Background: a ceramic vacuum chuck for wafers turns at up to 300 rpm under a spray of water and silicon slurry. This part joins it to its shaft. Datum: the top face of the shaft's flange, z up.

- Shaft: flange 106 mm in diameter, six M8 threads on an 88 mm circle, central 8 mm passage with an O-ring in the shaft's own face.
- Chuck: underside at z 24, 246 mm in diameter, with a central boss 60 mm wide and 6 mm deep. Six M6 screws come down through it on a 228 mm circle. Its 8 mm passage needs a seal.
- Below: a fixed cover at z −29 with a collar, 150 mm outside, up to z −8. No slurry may get over that collar. Two straight bars lie on the cover, one before and one behind the chuck, from 115 mm off the axis outward and up to z −23.7.
- Load: 300 N down, up to 100 mm off centre; torque 65 N m at most.
- 40 a year.

Water, vacuum and slurry all reach this part, so it is 304 stainless. It is round, and I turn it from both sides.

The body is a disc 246 mm wide, the same as the chuck, so no ledge collects slurry. A recess 106 mm wide and 4 mm deep centres it on the shaft's flange, and one of 60 × 6 mm centres the chuck. In the floor of the upper recess lies a groove for a 20 × 2.5 O-ring round the 8 mm passage.

The M8 heads have to vanish under the chuck: their counterbores are 9 mm deep for 8 mm heads, and 15 mm of steel stays beneath them. Six M6 threads, 14 mm deep, take the chuck.

Against slurry, a 4 mm thick skirt hangs 16 mm down from the rim. It reaches 12 mm below the collar's top and stays 9 mm clear of the cover and 3.7 mm clear of the bars on it, so water would have to climb inside it.

CAD program (build123d, mm):

```python
"""Chuck base. Its skirt hangs over the cover's collar as a labyrinth.
Origin: on the axis, level with the disc's underside, 4 below the top face of the shaft's flange."""

import math
from build123d import *

def polar(r, angle):
    return r * math.cos(math.radians(angle)), r * math.sin(math.radians(angle))


def circle(d, n, start=0):
    return [polar(d / 2, start + 360 * k / n) for k in range(n)]


CHUCK_SHAFT_TOP = 834
CHUCK_FLANGE_D = 106
CHUCK_SHAFT_SCREWS = circle(88, 6)
CHUCK_D = 246
CHUCK_BASE_Z = 830
CHUCK_FRAME_Z = 858
CHUCK_BOSS = (60, 6)
CHUCK_SCREWS = circle(228, 6)
CHUCK_SKIRT = (4, 16)
BORE, FACE_GROOVE = 8, (19.6, 26.4, 1.9)  # the passage through shaft, base and chuck; groove of an O-ring 20 x 2.5
METRIC = {3: (0.5, 3.4, 5.5, 2.5), 4: (0.7, 4.5, 7, 3), 5: (0.8, 5.5, 8.5, 4), 6: (1, 6.6, 10, 5), 8: (1.25, 9, 13, 6),
          10: (1.5, 11, 16, 8), 12: (1.75, 13.5, 18, 10), 16: (2, 17.5, 24, 14)}


def tap_drill(m, pitch=None):
    return round(m - (pitch or METRIC[m][0]) + 0.01, 1)


ADD, CUT, MIDDLE = Mode.ADD, Mode.SUBTRACT, [(0, 0)]
ACROSS = {"X": Plane.YZ, "Y": Plane.XZ, "Z": Plane.XY}
ALONG = {"X": Vector(1, 0, 0), "Y": Vector(0, 1, 0), "Z": Vector(0, 0, 1)}


def outline(points, r=0):
    with BuildSketch() as sketch:
        Polygon(*points, align=None)
        if r:
            fillet(sketch.vertices(), r)
    return sketch.sketch


def prism(sketch, a, b, axis="Z", mode=ADD):
    extrude(Pos(ALONG[axis] * min(a, b)) * (ACROSS[axis] * sketch), abs(b - a), dir=ALONG[axis], mode=mode)


def rod(d, a, b, at=MIDDLE, axis="Z", mode=ADD):
    with BuildSketch() as sketch:
        with Locations(*at):
            Circle(d / 2)
    prism(sketch.sketch, a, b, axis, mode)


def hole(d, a, b, at=MIDDLE, axis="Z"):
    rod(d, a, b, at, axis, CUT)


def tapped(m, face, depth, at=MIDDLE, axis="Z", pitch=None):
    """Blind threads, drilled three pitches deeper; the sign of depth is the way in."""
    pitch = pitch or METRIC[m][0]
    hole(m, face, face + depth, at, axis)
    hole(tap_drill(m, pitch), face, face + depth + math.copysign(3 * pitch, depth), at, axis)


def clearance(m, a, b, at=MIDDLE, axis="Z"):
    hole(METRIC[m][1], a, b, at, axis)


def counterbored(m, face, seat, far, at, axis="Z"):
    clearance(m, face, far, at, axis)
    hole(METRIC[m][2] + 1, face, seat, at, axis)


def face_groove(face, way):
    """The groove of the O-ring round the passage."""
    inner, outer, depth = FACE_GROOVE
    ring(outer, inner, face, face + way * depth, CUT)


def turned(profile, mode=ADD):
    """A profile of (diameter, z), revolved about z."""
    revolve(Plane.XZ * outline([(d / 2, z) for d, z in profile]), Axis.Z, mode=mode)


def stepped(start, *steps, mode=ADD, lead=0, edge=0):
    """A shaft or bore along z. Each step is (diameter, where it ends); lead chamfers both ends, and edge the shoulders."""
    way = 2 if mode == CUT else -2
    (first, _), (last, end) = steps[0], steps[-1]
    profile = [(0, start), (first + way * lead, start), (first, start + lead)]
    for (d, z), (following, _) in zip(steps, steps[1:]):
        size = edge if abs(following - d) > 4 * edge else 0
        if (following - d) * way > 0:
            profile += [(d, z - size), (d + way * size, z), (following, z)]
        else:
            profile += [(d, z), (following + way * size, z), (following, z + size)]
    turned(dict.fromkeys([*profile, (last, end - lead), (last + way * lead, end), (0, end)]), mode)


def ring(outer, inner, a, b, mode=ADD):
    turned([(inner, a), (outer, a), (outer, b), (inner, b)], mode)


top, recess = CHUCK_FRAME_Z - CHUCK_BASE_Z, CHUCK_SHAFT_TOP - CHUCK_BASE_Z
with BuildPart() as part:
    stepped(-CHUCK_SKIRT[1], (CHUCK_D, top), lead=0.5)
    stepped(-CHUCK_SKIRT[1], (CHUCK_D - 2 * CHUCK_SKIRT[0], 0), (CHUCK_FLANGE_D, recess), mode=CUT, edge=0.5)
    hole(BORE, recess, top)
    stepped(top - CHUCK_BOSS[1], (CHUCK_BOSS[0], top), (CHUCK_D, top + 1), mode=CUT, edge=0.5)
    face_groove(top - CHUCK_BOSS[1], -1)
    counterbored(8, top, top - 9, 0, CHUCK_SHAFT_SCREWS)
    tapped(6, top, -14, CHUCK_SCREWS)

result = part.part
```
